If a child holds a toy's arm, its crank must stop while the gear that drives it runs on, and this piece is the driven half of that overload coupling. It sits on a 2 mm steel shaft, which is knurled where this piece is pressed on, and turns with it; a PA6 gear, 2 mm thick and free on the same shaft, has its underside 2.3 mm above this piece's lower face and is pressed down by a spring with 4 N, rising by 0.9 N per millimetre. The gear's underside may be shaped to match, up to 0.8 mm deep. The coupling should carry 23 mN m and slip far below the 128 mN m that the motor can force on it. A bearing of 4.5 mm lies just beneath, and a neighbouring gear passes 8.6 mm from the axis. The gears' teeth and the plain bearings get silicone grease; 200,000 a year.

A plain friction face would need far more than 4 N: at a radius of 3.6 mm and a friction of 0.3 it carries only 4 mN m. Teeth that cam out of their grooves carry more with the same spring.

The piece is a disc of 9 mm with six radial ridges, 0.7 mm high, with flanks at 55 degrees from the disc's face. With a friction of 0.3, flanks at 45 degrees would hold 4 N × 3.6 mm × tan(45° + 17°) = 27 mN m, and about 31 as the spring closes by the ridges' height. But grease from the gear's teeth and bore can reach the flanks, and at a friction of 0.1 it would lower that to about 20, which is 3 short of the 23 needed: the coupling could slip in normal play. At 55 degrees they hold 4 N × 3.6 mm × tan(55° + 6°) = 26 mN m greased, and dry at most about 51, still far below 128. The gear's designer is asked for six grooves to match, with flanks at 55 degrees too, 1.56 mm wide at the mouth and 0.74 mm deep; the ridges are 1.48 mm wide at the foot. The slip torque must be tested, both dry and greased.

The flanks slope alike on both sides, so it slips in either direction, and the flat tops let it ride over without a sharp edge to chip.

Acetal slides well on the PA6 gear. The disc is 2.3 mm thick and its 1.95 mm bore is pressed onto the shaft. A pin gate on the back leaves the ridges clean.

The model, in CadQuery:

```python
"""Clutch dog."""

from math import radians, tan
import cadquery as cq

SHAFT_D = 2
PRESS = -0.05
PRESS_D = SHAFT_D + PRESS
DOG_T = 2.3
DOG_D = 9
DOG_TEETH = 6
DOG_TOOTH_H = 0.7
DOG_TOOTH_R = 2.9
DOG_FLANK = 55  # from the disc's face; at 45 the greased ridges would slip in normal play


def bore(d, z0, z1):
    """A bore on the z axis with a lead-in where it starts."""
    r = d / 2
    return (
        cq.Workplane("XZ")
        .polyline([(0, z0), (r + 0.3 * tan(radians(40)), z0), (r, z0 + 0.3), (r, z1), (0, z1)])
        .close()
        .revolve(360, (0, 0), (0, 1))
    )


def dog_teeth(z):
    """Radial ridges with sloping flanks, which cam out of their grooves under overload."""
    top = 0.25
    foot = top + DOG_TOOTH_H / tan(radians(DOG_FLANK))
    ridge = (
        cq.Workplane("YZ")
        .workplane(offset=DOG_TOOTH_R)
        .polyline([(-foot, z), (foot, z), (top, z + DOG_TOOTH_H), (-top, z + DOG_TOOTH_H)])
        .close()
        .extrude(DOG_D / 2 - 0.2 - DOG_TOOTH_R)
    )
    return [ridge.rotate((0, 0, 0), (0, 0, 1), k * 360 / DOG_TEETH) for k in range(DOG_TEETH)]


dog = cq.Workplane("XY").circle(DOG_D / 2).extrude(DOG_T)
for tooth in dog_teeth(DOG_T):
    dog = dog.union(tooth)

result = dog.cut(bore(PRESS_D, 0, DOG_T))
```
